- The shin of a show figure, hidden in a trouser leg. It joins a clamped knee to a shoe.
- Upper end: sits in a round socket, 32.4 mm bore and 32 mm deep, whose floor is 26 mm below the knee axis. An M5 bolt crosses the socket 42 mm below that axis.
- Lower end: 535 mm below the knee axis, glued into a 32.6 mm bore in a heel block.
- Worst load: 100 N sideways at the knee, if the shin alone has to hold it, and 200 N along its length.
- Dry, indoors.
- 4 pieces a year.

Nothing here needs more than a straight tube, so it is sawn from 32 x 3 mm steel tube, drilled once and painted. The length follows from its two seats: 535 - 26 = 509 mm.

Held at its lower end and pushed at the knee axis, it sees 100 N x 0.535 m = 53.5 N m. Its section modulus is about 1,800 mm³, which gives 30 MPa, far below the 235 MPa yield. The 200 N along it adds less than 1 MPa.

A 5.5 mm hole runs through both walls 16 mm from the upper end, the middle of the socket's depth. The bolt there keeps the tube from turning or dropping out. The glue holds the other end, so that one stays plain.

The part in build123d (millimetres):

```python
"""Shin tube. z = 0 is its upper end."""

from build123d import *

CLEAR = {2.5: 2.9, 3: 3.4, 4: 4.5, 5: 5.5, 8: 9, 10: 11, 12: 13.5}
SHIN_D = 32
SHIN_WALL = 3
SHIN_START = 26
SHIN_HEAD_END = 58
SHIN_END = 535
BELOW = (Align.CENTER, Align.CENTER, Align.MAX)


def facing(angle, x, y, z):
    """A place on an upright face that looks toward this angle."""
    return Pos(x, y, z) * Rot(0, 0, angle) * Rot(0, 90, 0)


def drill(places, d, depth):
    with Locations(*places):
        Cylinder(d / 2, depth, align=BELOW, mode=Mode.SUBTRACT)


SHIN_BOLT = (SHIN_START + SHIN_HEAD_END) / 2

with BuildPart() as tube:
    Cylinder(SHIN_D / 2, SHIN_END - SHIN_START, align=BELOW)
    Hole(SHIN_D / 2 - SHIN_WALL)
    drill([facing(90, 0, SHIN_D / 2, SHIN_START - SHIN_BOLT)], CLEAR[5], SHIN_D)

result = tube.part
```
